Please draw the impeller for a small aquarium pump. The motor is single-phase, runs at 3,000 rpm and may start in either direction; flow must be the same both ways. Target: 1,000 L/h against 0.4 m of head.

Zero is the floor of the pump chamber, which is 35 mm wide and 15.5 high. Water enters through an 18 mm hole in the floor and leaves by a radial 13 mm port centred at 7.5.

It rides on an acetal neck, 5.75 mm thick at the bottom and 6.0 at the top, between a 6.5 mm barb at height 1.0 and a shoulder at 13.8. The neck is hollow, with a 3.75 mm bore at the barb. Under the shoulder a driving rib, 3 mm tall and 4.0 mm in radius, spans 50 degrees. The motor needs 120 degrees of free turn before the rib drives.

Runs wet for three years; 100,000 a year.

Curved blades would favour one direction, so I use six straight radial ones. At 30 mm diameter the tips run at π × 0.030 × 50 = 4.7 m/s. Half of u²/g is then 1.1 m of head at no flow, which leaves a fair margin over 0.4 m; the flow is to be tested. The blades end 2.5 mm short of the chamber wall.

The impeller is 12.5 mm tall, so it fits between barb and shoulder with 0.3 mm of play and covers nearly the whole height of the outlet port. The hub is 11 mm wide at the top and narrows to 8.6 mm at the inlet, to leave the hole open.

The pocket in the top spans 170 degrees. Less the rib's 50, that gives the free turn, and the pocket's ends are the stops. It is 4.3 mm in radius and leaves 1.2 mm of hub outside it.

The barb is 0.25 mm a side larger than the impeller's 6.0 mm bore, or 8%, which is too much for the hub alone. The hollow neck gives as well: reckoned as two plain rings, the hub stretches about 0.16 mm a side, or 5%, which acetal bears once. The first mouldings are to be checked for cracks there. Acetal wears little in water. The blades taper slightly, to draw from the mould.

CAD program (FreeCAD, mm):

```python
"""Impeller. z = 0 lies 4.5 mm above the floor of the pump chamber, which is at ROTOR_Z."""

import math
import FreeCAD as App
import Part
from FreeCAD import Vector

DRAFT = 0.6
BUSH_H = 6
BUSH_Z = -11
WASHER_T = 0.5
NECK_D = 6
BARB_H = 1
IMPELLER_D, IMPELLER_H, HUB_D, NOSE_D, BLADES, BLADE_T = 30, 12.5, 11, 8.6, 6, 1.6
DRIVE_R, DRIVE_H, DRIVE_ARC, FREE_TURN = 4.3, 3, 50, 120
ROTOR_Z = BUSH_Z + BUSH_H + WASHER_T
IMPELLER_Z = ROTOR_Z + BARB_H
IMPELLER_TOP = IMPELLER_Z + IMPELLER_H
ORIGIN, Z_AXIS = Vector(0, 0, 0), Vector(0, 0, 1)


def rise(length, angle=DRAFT):
    return length * math.tan(math.radians(angle))


def turned(*points):
    """A round body: points are (radius, z)."""
    outline = [Vector(r, 0, z) for r, z in points]
    return Part.Face(Part.makePolygon(outline + outline[:1])).revolve(ORIGIN, Z_AXIS, 360)


def rectangle(x, length, width, z):
    """A wire centred on (x, 0, z)."""
    l, w = length / 2, width / 2
    corners = [Vector(x - l, -w, z), Vector(x + l, -w, z), Vector(x + l, w, z), Vector(x - l, w, z)]
    return Part.makePolygon(corners + corners[:1])


# Straight blades pump in both directions; the pocket lets the magnet start without load
hub, nose, under = HUB_D / 2, NOSE_D / 2, IMPELLER_TOP - DRIVE_H - 1
impeller = turned((0, IMPELLER_Z), (nose, IMPELLER_Z), (nose + 0.2, under - 1), (hub - 0.1, under), (hub, IMPELLER_TOP), (0, IMPELLER_TOP))

blade_l, narrowing = IMPELLER_D / 2 - 2, 2 * rise(IMPELLER_H)
blade_x = IMPELLER_D / 4 + 1
blade = Part.makeLoft(
    [
        rectangle(blade_x, blade_l, BLADE_T, IMPELLER_TOP),
        rectangle(blade_x, blade_l - narrowing, BLADE_T - narrowing, IMPELLER_Z),
    ],
    True,
    True,
)
for i in range(BLADES):
    impeller = impeller.fuse(blade.rotated(ORIGIN, Z_AXIS, i * 360 / BLADES))

neck = Part.makeCone(NECK_D / 2, NECK_D / 2 + rise(IMPELLER_H), IMPELLER_H, Vector(0, 0, IMPELLER_Z))
pocket = Part.makeCylinder(DRIVE_R, DRIVE_H, Vector(0, 0, IMPELLER_TOP - DRIVE_H), Z_AXIS, DRIVE_ARC + FREE_TURN)
pocket = pocket.rotated(ORIGIN, Z_AXIS, -DRIVE_ARC / 2 - FREE_TURN)

result = impeller.cut(neck).cut(pocket).removeSplitter()
Part.show(result)
```
